Two light-guide fibres serve as a toy robot's glowing feelers. Each stands over an LED on a circuit board, and this part joins fibre and LED. Heights are from the board's top, in mm.

1. LED: 3.0 diameter, straight up to 3.8 and domed from there to its top at 5.2, with a 3.8 flange up to 1.0.
2. Fibre: 2.2 diameter, its end resting on the LED. It is straight up to 11.7 and then bends forward.
3. A child pushes the fibre in, turns it to aim it, and pulls it out whenever the cover comes off. It must stay where it is put.
4. Light should leave through the fibre, not sideways.
5. A microphone stands 3.8 from the LED's axis.
6. No glue, and no load beyond a knock on the fibre.
7. 60,000 a year.

The fibre has to be held firmly yet turn by hand, which suits a rubber sleeve. I mould it in black EPDM, which also keeps the light from leaking sideways.

The sleeve stands on the LED's flange and is 9.5 mm tall, so it ends at 10.5, below the fibre's bend. Its lower bore is 2.6 mm wide and 4.2 mm deep, the length of LED above the flange. The rest is 2.09 mm and grips the fibre over 5.0 mm, up to the lead-in. Both bores are smaller than what they hold, the upper by 5% and the lower by 13%, so friction alone holds the fibre and keeps its end centred on the LED.

The lower bore is the tighter one because the sleeve must stay on the LED when the child pulls the fibre out. The hold goes roughly with squeeze times length: 0.11 × 5.0 = 0.55 on the fibre. On the LED the dome and the lead-in leave only 2.5 mm of straight side to grip. A bore 5% smaller there too, 2.85 mm, would hold with just 0.15 × 2.5 = 0.38, and the sleeve would come off with the fibre. At 2.6 mm it is 0.40 × 2.5 = 1.0, nearly twice the hold on the fibre.

Outside it is 5.2 mm across at the foot. That leaves 1.3 mm of rubber round the lower bore and a gap of 1.2 mm to the microphone, or 1.1 mm once the LED has stretched the sleeve. A 1° taper and a small lead-in at each bore help it out of the mould and the parts in.

CAD program (CadQuery, mm):

```python
"""Antenna holder. Rubber ferrule that holds the fibre's end against its LED.

z = 0 is its foot, on the LED's flange, 1.0 above the board's top.
"""

import math
import cadquery as cq

LEAD_IN = 0.3
RUBBER_GRIP = 0.95  # a bore in rubber is smaller than what it holds
ANTENNA_D = 2.2
LED_D, LED_FLANGE, LED_H = 3, 1, 5.2
LED_SQUEEZE = 0.4  # holds the LED harder than the fibre, so the ferrule stays when the fibre is pulled out
FERRULE_D, FERRULE_H = 5.2, 9.5

tip = FERRULE_D / 2 - FERRULE_H * math.tan(math.radians(1))
led_r = (LED_D - LED_SQUEEZE) / 2
antenna_r = ANTENNA_D * RUBBER_GRIP / 2

# half section: drafted outside, then the two bores, each with a lead-in at its mouth
holder = (
    cq.Workplane("XZ")
    .polyline(
        [
            (FERRULE_D / 2, 0),
            (tip, FERRULE_H),
            (antenna_r + LEAD_IN, FERRULE_H),
            (antenna_r, FERRULE_H - LEAD_IN),
            (antenna_r, LED_H - LED_FLANGE),
            (led_r, LED_H - LED_FLANGE),
            (led_r, LEAD_IN),
            (led_r + LEAD_IN, 0),
        ]
    )
    .close()
    .revolve(360, (0, 0, 0), (0, 1, 0))
)

result = holder
```
